A side-earth mains outlet must touch the plug's two earth strips before its pins make contact. Heights are from the underside of the well's floor, other sizes from the well's centre, in mm.

The plug's strips are 32.5 to 33 apart and should be met about 12 up, with at least 5 N a side. The part goes in from below, through slots 4 wide in the well's floor and wall. Behind the wall, whose outside lies at about 21, a channel gives room out to 24.5.

Under the floor it lies on a 0.8 thick earth bar, with its top 0.5 below the floor. A 2 mm rivet at the centre and 2 mm pegs at ±11 hold both together. Live pins, 4.8 thick, pass 9.5 to either side, across the line of the earth strips; keep 3 clear. It must last 5,000 insertions. The yearly need is 400,000.

Both contacts and their link can be one strip, which saves joints in the earth path. I use phosphor bronze, 3 x 0.8 mm, stamped and formed on a multi-slide with every bend across the grain.

The strip runs flat under the floor, turns up at 23 mm and ends in a loop about 8 mm across. The round loop leads the plug in and lets it out again. At 3 mm wide it passes the 4 mm slots.

Free, the loops stand 29.5 mm apart, so a 32.5 mm plug moves each by 1.5 mm. The flat arm beyond the peg bends along with the leg, which keeps the force to about 9 N, or 11 N at 33 mm. The stress is then 11 x 13 / (3 x 0.8² / 6) = 450 MPa, below a yield near 550. The channel's back, just over 1 mm behind the leg, stops it from being forced further.

Round rivet and pegs the strip widens to 6.4 and 5 mm, which leaves at least 1.4 mm of metal on each side of the holes.

CAD program (FreeCAD, mm):

```python
"""Earth spring, centred on the well; z = 0 is the underside of the block, 21 below the underside of the well's floor."""

import math
import FreeCAD as App
import Part
from FreeCAD import Vector

HEIGHT = 40
WELL_DEEP = 17.5
WELL_WALL = 1.5
EARTH_GAP = 29.5
FLOOR = HEIGHT - WELL_DEEP
UNDER_FLOOR = FLOOR - WELL_WALL
STRIP_T = 0.8
EARTH_W = 3
EARTH_BEND, LOOP_R, LOOP_Z, LOOP_ANGLE, LOOP_TAIL = 1.6, 3.4, 33, 200, 0.9  # radii inside
LEG_X = 23  # middle of the upright leg
LOOP_X = EARTH_GAP / 2 + LOOP_R + STRIP_T
EARTH_DOWN = 0.5  # from the well's floor
EARTH_Z = UNDER_FLOOR - EARTH_DOWN - STRIP_T  # underside of the spring
PEG_X = 11
PEG_EYE = 5
RIVET_EYE = 6.4
EYE_BLEND = 1
PEG_HOLE = 2.2
RIVET_D = 2
HOLE_PLAY = 0.1


def eyes(strip, centres):
    """Widens a flat earth strip round the rivet and the two pegs of each outlet, and pierces it there."""
    rivets, pegs = list(centres), [x + dx for x in centres for dx in (-PEG_X, PEG_X)]

    def discs(xs, d):
        return [Part.makeCylinder(d / 2, STRIP_T, Vector(x, 0, EARTH_Z)) for x in xs]

    blank = strip.fuse(discs(rivets, RIVET_EYE) + discs(pegs, PEG_EYE)).removeSplitter()
    corners = []
    for e in blank.Edges:
        c = e.CenterOfMass
        if (abs(c.z - EARTH_Z - STRIP_T / 2) < 1e-6 and abs(abs(c.y) - EARTH_W / 2) < 1e-6
                and any(abs(c.x - x) < RIVET_EYE / 2 for x in rivets + pegs)):
            corners.append(e)
    blank = blank.makeFillet(EYE_BLEND, corners)
    return blank.cut(discs(rivets, RIVET_D + HOLE_PLAY) + discs(pegs, PEG_HOLE))


def make_earth_spring():
    """One strip under the well's floor, with a leg in each channel and a loop through each slot."""
    z, bend, loop = EARTH_Z + STRIP_T / 2, EARTH_BEND + STRIP_T / 2, LOOP_R + STRIP_T / 2
    flat = PEG_X + PEG_EYE
    y = -EARTH_W / 2

    def side(d):
        """The strip's middle line moved by d to its left, and the end of it."""
        turns = [  # centre x and z, radius, first and last angle
            (LEG_X - bend, z + bend, bend - d, -90, 0),
            (LEG_X - bend, LOOP_Z - loop - bend, bend - d, 0, 90),
            (LOOP_X, LOOP_Z, loop + d, -90, -90 - LOOP_ANGLE),
        ]
        edges, point = [], Vector(flat, y, z + d)
        for cx, cz, r, first, last in turns:
            start, middle, end = [
                Vector(cx + r * math.cos(math.radians(a)), y, cz + r * math.sin(math.radians(a)))
                for a in (first, (first + last) / 2, last)
            ]
            edges += [Part.LineSegment(point, start).toShape(), Part.Arc(start, middle, end).toShape()]
            point = end
        a = math.radians(-90 - LOOP_ANGLE)
        tip = point + Vector(math.sin(a), 0, -math.cos(a)) * LOOP_TAIL
        edges.append(Part.LineSegment(point, tip).toShape())
        return edges, tip

    inner, inner_tip = side(STRIP_T / 2)
    outer, outer_tip = side(-STRIP_T / 2)
    ends = [
        Part.LineSegment(inner_tip, outer_tip).toShape(),
        Part.LineSegment(Vector(flat, y, EARTH_Z), Vector(flat, y, EARTH_Z + STRIP_T)).toShape(),
    ]
    outline = Part.Wire(Part.sortEdges(inner + outer + ends)[0])
    leg = Part.Face(outline).extrude(Vector(0, EARTH_W, 0))
    strip = Part.makeBox(2 * flat, EARTH_W, STRIP_T, Vector(-flat, -EARTH_W / 2, EARTH_Z))
    spring = eyes(strip, [0]).fuse([leg, leg.mirror(Vector(0, 0, 0), Vector(1, 0, 0))])
    return spring.removeSplitter()


result = make_earth_spring()
Part.show(result)
```
